This bracket guides an aircraft's upright 8 mm steering leg on the front of a frame and holds the steering servo; in a hard landing the wheel, 252 mm below, pushes with 20 N up and 10 N aft, and twelve are needed a year. With the datum on the leg's axis at the lower bush's flange (x right, y forward, z up, mm), the frame's face is at y -13 with four M3 bolts at x ±16, z 8 and 47, and two pressed bushes, 10 outside with 15 flanges and 6.5 deep, seat at z 0 and 43. The servo's body is 23 x 12 with its output at (45, 2), its ears rest at z 38.2 with screws at x 36.5 and 64.5, and an arm on the leg has a rear finger, 4 wide and 12.3 long, that sweeps z 50.2 to 52.2 and must be stopped at 40° each way.

The bushes' spacing sets the forces. Their centres are 36.5 mm apart, so 10 N at the wheel becomes about 80 N at the lower one, or 1.2 MPa in the nylon round it. Printed PA12 carries that, and printing joins guide, servo shelf and stops in one piece.

The guide is a 15 mm tube on a 14 mm wide web, in front of a plate 42 mm wide and 5 mm thick with the four bolt holes. The block is printed with its bore upright. Both bush seats are then reamed to 10 mm in one pass, so they line up and the leg turns freely. The bore is drawn and printed at 9.6 mm, because a printed hole can come out 0.2 mm too wide. Drawn at 10 mm, such a hole would leave the reamer nothing to cut, and the bushes would sit loose; from 9.6 mm it comes out at 9.8 mm, and 0.2 mm is still there to ream. The chamfers at the bore's mouths are 0.6 mm, so that 0.4 mm of them is left to lead the bushes in.

A 5 mm shelf reaches out to the right, with an opening for the servo's body and 1.7 mm pilot holes for its screws. Above the tube, two cheeks stand beside the finger's path and stop it at 40°.

CAD program (FreeCAD, mm):

```python
"""Nose bearing block. Origin: on the leg's axis, at the lower bush. Its shelf carries the steering servo, and two cheeks stop the steering arm's finger."""

import FreeCAD as App
import Part
from FreeCAD import Vector

SERVO_L, SERVO_W = 23, 12
SERVO_MID = (SERVO_L - SERVO_W) / 2
SERVO_HOLES = (SERVO_MID - 14, SERVO_MID + 14)
ARM = 12
ARM_TOP = 14
SHORT_LINK = 45
PILOT = 1.7
CLEAR_M3 = 3.4
FRONT_FRAME_Y = 357
LEG_Y = 370
RING_L = 8
TILLER = 14
FINGER = 10.3
FINGER_W = 4
STEERING_STOP = 40
BLOCK_Z, BLOCK_L, BLOCK_W, BLOCK_T, BLOCK_TOP, BLOCK_WEB = 277, 43, 42, 5, 53, 14  # nose bearing block
BUSH_D = 10
BORE_D = 9.6  # as printed; then reamed to BUSH_D in one pass
BUSH_FLANGE = 1
BLOCK_BOLTS = [(x, z) for x in (-16, 16) for z in (8, 47)]
TILLER_Z = BLOCK_Z + BLOCK_L + BUSH_FLANGE + 0.2
STEERING_SERVO_Z = TILLER_Z + RING_L - ARM_TOP


def prism(points, z, height):
    """An upright prism on a polygon, from z up."""
    corners = [Vector(x, y, z) for x, y in points]
    return Part.Face(Part.makePolygon(corners + corners[:1])).extrude(Vector(0, 0, height))


back, shelf = FRONT_FRAME_Y - LEG_Y, STEERING_SERVO_Z - BLOCK_Z
reach, ahead = SHORT_LINK + SERVO_HOLES[1] + 4, TILLER - ARM

# what the arm's hub and finger sweep
finger = Part.makeBox(-back, FINGER_W, BLOCK_TOP, Vector(0, -FINGER_W / 2, BLOCK_L))
swing = Part.makeCylinder(FINGER - 0.5, BLOCK_TOP, Vector(0, 0, BLOCK_L)).multiFuse([
    finger.rotated(Vector(0, 0, 0), Vector(0, 0, 1), -90 - STEERING_STOP),
    finger.rotated(Vector(0, 0, 0), Vector(0, 0, 1), -90 + STEERING_STOP),
    prism([(0, 0), (-8.5, back + 3), (-6, back - 1), (6, back - 1), (8.5, back + 3)], BLOCK_L, BLOCK_TOP),
]).removeSplitter()

block = Part.makeCylinder(7.5, BLOCK_L).multiFuse([
    Part.makeBox(BLOCK_WEB, -back, BLOCK_L, Vector(-BLOCK_WEB / 2, back, 0)),
    Part.makeBox(BLOCK_W, BLOCK_T, BLOCK_TOP, Vector(-BLOCK_W / 2, back, 0)),
    Part.makeBox(23, 9, BLOCK_TOP - shelf + 5, Vector(-23 / 2, back, shelf - 5)),
]).removeSplitter()
block = block.cut(swing)

servo_shelf = prism(
    [(0, back), (BLOCK_W / 2, back), (reach, ahead - 9), (reach, ahead + 9), (30, ahead + 9), (0, 4)],
    shelf - 5, 5)
pocket_l, pocket_w = SERVO_L + 0.4, SERVO_W + 0.5
servo_shelf = servo_shelf.cut(Part.makeBox(
    pocket_l, pocket_w, 5,
    Vector(SHORT_LINK + SERVO_MID - pocket_l / 2, ahead - pocket_w / 2, shelf - 5)))
for x in SERVO_HOLES:
    servo_shelf = servo_shelf.cut(Part.makeCylinder(PILOT / 2, 5, Vector(SHORT_LINK + x, ahead, shelf - 5)))
block = block.fuse(servo_shelf).removeSplitter()

block = block.cut(Part.makeCylinder(BORE_D / 2, BLOCK_L)).removeSplitter()
rims = [e for e in block.Edges if isinstance(e.Curve, Part.Circle) and abs(e.Curve.Radius - BORE_D / 2) < 0.01]
block = block.makeChamfer(0.4 + (BUSH_D - BORE_D) / 2, rims)  # 0.4 is left after reaming

for x, z in BLOCK_BOLTS:
    block = block.cut(Part.makeCylinder(CLEAR_M3 / 2, BLOCK_T, Vector(x, back, z), Vector(0, 1, 0)))

result = block.removeSplitter()
Part.show(result)
```
